A helicopter rotor's lift has to reach the top bearing of its mast. This part passes it on from a hub that is bolted to the mast lower down.

- Mast: 9.98 mm across, turning at 2,300 rpm. The part turns with it.
- Hub: its flat top face is the datum. It reaches from 5.3 mm, where the chamfer of the hub's bore ends, to at least 7.5 mm from the axis.
- Top bearing: its lower face is 41 mm above the datum. The inner ring is 12.9 mm across; the outer ring stands still and must not be touched.
- Load: 290 N along the mast, in compression.
- The part slides on over the mast's upper end and carries no torque.
- Low mass is wanted.
- Yearly need: 300.

A plain tube does this job, since it is shut in between hub and bearing and needs no fastening of its own.

The outside is 12.6 mm, just under the 12.9 mm inner ring, so the tube can't rub on the standing outer ring. The bore of 10.1 mm slides over the mast with 0.12 mm of room and leaves a wall of 1.25 mm.

The smallest area is where the tube stands on the hub: its 0.2 mm chamfer leaves 12.2 mm outside, and the chamfer of the hub's bore takes away all within 10.6 mm: 290/28.7 = 10.1 MPa. That is so low that 6061 aluminium serves, at 5 g against 14 g in steel.

It is turned from bar and parted to 41 mm. Length and square ends are the features to hold, because they set the mast's end float and spread the load round the ring.

The part in build123d (millimetres):

```python
"""Mast collar. It stands on the cross-bolted gear hub, and carries the rotor's lift to the top bearing's inner ring."""

from build123d import *

lead = 0.3  # lead-in of bores and shaft ends
frame_top = 241
top_t = 7
top_z = frame_top - top_t
hub_top = 193
collar_d, collar_bore = 12.6, 10.1


def outline(corners):
    """A face through corners (x, y); a third number rounds that corner, or chamfers it if it is negative."""
    with BuildSketch() as sketch:
        Polygon(*[c[:2] for c in corners], align=None)
        for x, y, size in (c for c in corners if len(c) > 2):
            corner = sketch.vertices().sort_by_distance((x, y, 0))[0]
            if size > 0:
                fillet(corner, size)
            else:
                chamfer(corner, -size)
    return sketch.sketch


def turn(profile, mode=Mode.ADD):
    """Revolves corners (radius, z) about z."""
    revolve(Plane.XZ * outline(profile), Axis.Z, mode=mode)


def tube(d, bore, length, edge=lead):
    """The profile of a bush with chamfered outer edges."""
    return [(bore / 2, 0), (d / 2, 0, -edge), (d / 2, length, -edge), (bore / 2, length)]


collar_profile = tube(collar_d, collar_bore, top_z - hub_top, 0.2)
profile = collar_profile

with BuildPart() as part:
    turn(profile)

result = part.part
```
